The waist belt of a diver's exoskeleton closes in front with a side-release buckle. This short piece ties the buckle to the right-hand belt plate and is not adjustable.

Requirements:
- Distances run from the buckle's middle. The buckle's bar, 4 mm round, is at 25.8 mm. The plate's bar lies on the same line, from 68 to 78 mm, and is 4 mm thick with round edges.
- The slots beside both bars are 39 mm long.
- The plate takes a rope pull of 100 N, and 200 N at the very most, which the belt must survive.
- It must not come off either bar, and must lie flat against the wearer.
- Sea water; ten a year.

A fixed link between two bars is simplest as one length of webbing with a sewn eye at each end. It is 38 mm wide, which leaves 0.5 mm at each side of the 39 mm slots, and 1.5 mm thick. Even if it took the whole 200 N, that would be 200 / (38 × 1.5) = 3.5 MPa.

The belt runs in front of both bars, goes round each and returns behind. Each return comes down onto the main run and lies flat on it for about 10 mm, where it is bar-tacked. The two ends stop 2 mm apart, so there are never more than two layers and no lump presses on the wearer.

The ends are heat-sealed against fraying, and the eyes are set over a form before sewing. Both bars are held at both ends, so a finished eye cannot go over them: the belt is first threaded round the bars of buckle and plate, and bar-tacked there.

The part in CadQuery (millimetres):

```python
"""Front belt."""

import math
import cadquery as cq

BELT_W = 38
WEB_T = 1.5
FRONT_BAR_X = 76
WEB_BAR_D = 4
BUCKLE_L = 56
BEND_R = 4
LAP_X = 48  # middle of the gap between the two ends


def belt_loop(r, lap, offset):
    """The closed loop round both bars, its outline so far outside the webbing's middle line."""
    near = (BUCKLE_L - WEB_BAR_D) / 2 - 0.2
    slope = math.atan2(r - lap, 7)
    leg = BEND_R * math.tan(slope / 2)
    sin, cos = math.sin(slope), math.cos(slope)
    low_x, high_x = 37 + leg, 30 - leg
    low_r, high_r = BEND_R - offset, BEND_R + offset
    low_end = (low_x - low_r * sin, lap + BEND_R - low_r * cos)
    high_end = (high_x + high_r * sin, r - BEND_R + high_r * cos)
    outer = r + offset
    return (
        cq.Workplane("XY")
        .moveTo(LAP_X, lap + offset)
        .lineTo(low_x, lap + offset)
        .tangentArcPoint(low_end, relative=False)
        .lineTo(*high_end)
        .tangentArcPoint((high_x, outer), relative=False)
        .lineTo(near, outer)
        .threePointArc((near - outer, 0), (near, -outer))
        .lineTo(FRONT_BAR_X, -outer)
        .threePointArc((FRONT_BAR_X + outer, 0), (FRONT_BAR_X, outer))
        .lineTo(2 * LAP_X - high_x, outer)
        .tangentArcPoint((2 * LAP_X - high_end[0], high_end[1]), relative=False)
        .lineTo(2 * LAP_X - low_end[0], low_end[1])
        .tangentArcPoint((2 * LAP_X - low_x, lap + offset), relative=False)
        .close()
        .extrude(BELT_W / 2, both=True)
    )


def make_front_belt():
    """Each end goes round its bar and is bar-tacked behind."""
    r = (WEB_BAR_D + WEB_T) / 2
    lap = WEB_T + 0.1 - r
    gap = cq.Workplane("XY").box(2, WEB_T + 0.1, BELT_W + 2).translate((LAP_X, lap, 0))
    return belt_loop(r, lap, WEB_T / 2).cut(belt_loop(r, lap, -WEB_T / 2)).cut(gap)


result = make_front_belt()
```
